In a robot's shoulder, the upper arm and a crank turn on one line, each on its own gear. This part, fixed to the arm, supports the crank's bearing so that the two gears share sideways loads.

Distances are from the seat in the arm's hub toward the crank.

- Seat: a recess 46 mm across, with a 16 mm hole 10 mm deep at its centre.
- Eight M6 cap screws on a 32 mm circle hold the arm to its gear; they pass through this part, with heads on the crank's side.
- Bearing 20 × 47 × 14 mm, from 27 to 41 mm. Its inner ring must slide.
- Radial load at the bearing: 1.1 kN, as the arm swings at full torque.
- 100 needed a year.

The load acts well away from the seat, so bending comes first. The bearing's middle is 34 mm out and the flange is 5 mm thick, which leaves a lever of 29 mm: 1.1 kN × 29 mm = 32 N m. In a 20 mm journal with a 10 mm bore that is 32 000 / 736 = 43 MPa, low for 42CrMo4. Steel also suits a ring that slides on it.

The flange is 44 mm across, to fit the recess, and lies under the heads of the arm's own screws, so it needs none of its own. The 10 mm heads come within 1 mm of the journal.

A 16 mm spigot, 8 mm long, centres it in the hub. Journal, seat face and spigot are turned in one chucking, the spigot from behind the flange before the part is cut off, so that the bearing runs true to the hub. A 0.8 mm radius eases the journal's root, and a 1 mm chamfer leads the bearing on.

The model, in build123d:

```python
"""Hub journal. It lies under the heads of the upper arm's screws, piloted in the hub, and reaches into the crank.
The seat in the hub is at z = 24, and the crank lies toward -z."""

import math
from build123d import *

def polar(radius, angle, start=(0, 0)):
    return (start[0] + radius * math.cos(math.radians(angle)), start[1] + radius * math.sin(math.radians(angle)))


def ring(circle, count, first=0):
    return [polar(circle / 2, first + k * 360 / count) for k in range(count)]


SLIP = 0.02
LEAD = -0.5
EDGE = -1
CLEAR = {3: 3.4, 4: 4.5, 5: 5.5, 6: 6.6, 8: 9}
OUTPUT_FACE = 34
OUTPUT_SCREWS = ring(32, 8, 22.5)
OUTPUT_GRIP = 10
HUB_BEARING, HUB_BEARING_Z, JOURNAL_FLANGE, JOURNAL_FLANGE_T, JOURNAL_SPIGOT, JOURNAL_BORE = (20, 47, 14, 28.6), -17, 44, 5, 16, 10


class Profile(BaseSketchObject):
    """A closed outline through corners (x, y), (x, y, radius) or (x, y, -chamfer)."""

    def __init__(self, *corners, mode=Mode.ADD):
        super().__init__(Profile.face(corners), mode=mode)

    @staticmethod
    def face(corners):
        points, turns = [Vector(c[:2]) for c in corners], []
        for k, (p, corner) in enumerate(zip(points, corners)):
            back, on = (points[k - 1] - p).normalized(), (points[(k + 1) % len(points)] - p).normalized()
            size, half = (*corner, 0)[2], math.radians(back.get_angle(on)) / 2
            run = size / math.tan(half) if size > 0 else -size
            turns.append((p + back * run, size > 0 and p + (back + on).normalized() * (size / math.sin(half) - size), p + on * run))
        edges = []
        for (start, middle, end), (after, _, _) in zip(turns, turns[1:] + turns[:1]):
            if (end - start).length > 1e-6:
                edges.append(Edge.make_three_point_arc(start, middle, end) if middle else Edge.make_line(start, end))
            if (after - end).length > 1e-6:
                edges.append(Edge.make_line(end, after))
        face = Face(Wire(edges))
        return face if face.normal_at().Z > 0 else -face


class Bore(BasePartObject):
    """A hole down from the work face, in steps of (diameter, depth reached), with a lead-in chamfer or the point of its drill."""

    def __init__(self, *steps, lead=0, point=False, above=0, mode=Mode.SUBTRACT):
        corners, top = [(0, above)], above
        for d, depth in steps:
            corners += [(d / 2, top), (d / 2, -depth)]
            top = -depth
        if lead:
            corners[1:2] = [(steps[0][0] / 2 - lead, 0), (steps[0][0] / 2, lead)]
        corners.append((0, top - point * steps[-1][0] / 2 / math.tan(math.radians(59))))
        super().__init__(Solid.revolve(Profile.face(corners).rotate(Axis.X, 90), 360, Axis.Z), mode=mode)


def top(z, points):
    """Places on a face that looks up."""
    return [Pos(*p, z) for p in points]


def on(body, frames, places=(Pos(),)):
    """Copies on a body (or on one body for each frame): every place in every frame."""
    frames = frames if isinstance(frames, list) else [frames]
    bodies = body if isinstance(body, list) else [body] * len(frames)
    return [(b, frame * place) for b, frame in zip(bodies, frames) for place in places]


seat, spigot, r = OUTPUT_FACE - OUTPUT_GRIP, (JOURNAL_SPIGOT - SLIP) / 2, (HUB_BEARING[0] - SLIP) / 2
with BuildPart() as journal:
    with BuildSketch(Plane.XZ):
        Profile((JOURNAL_BORE / 2, HUB_BEARING_Z), (r, HUB_BEARING_Z, EDGE), (r, seat - JOURNAL_FLANGE_T, 0.8), (JOURNAL_FLANGE / 2, seat - JOURNAL_FLANGE_T, LEAD),
                (JOURNAL_FLANGE / 2, seat, LEAD), (spigot, seat), (spigot, OUTPUT_FACE - 2, LEAD), (JOURNAL_BORE / 2, OUTPUT_FACE - 2))
    revolve(axis=Axis.Z)
    with Locations(top(seat, OUTPUT_SCREWS)):
        Bore((CLEAR[6], JOURNAL_FLANGE_T))

result = journal.part
```
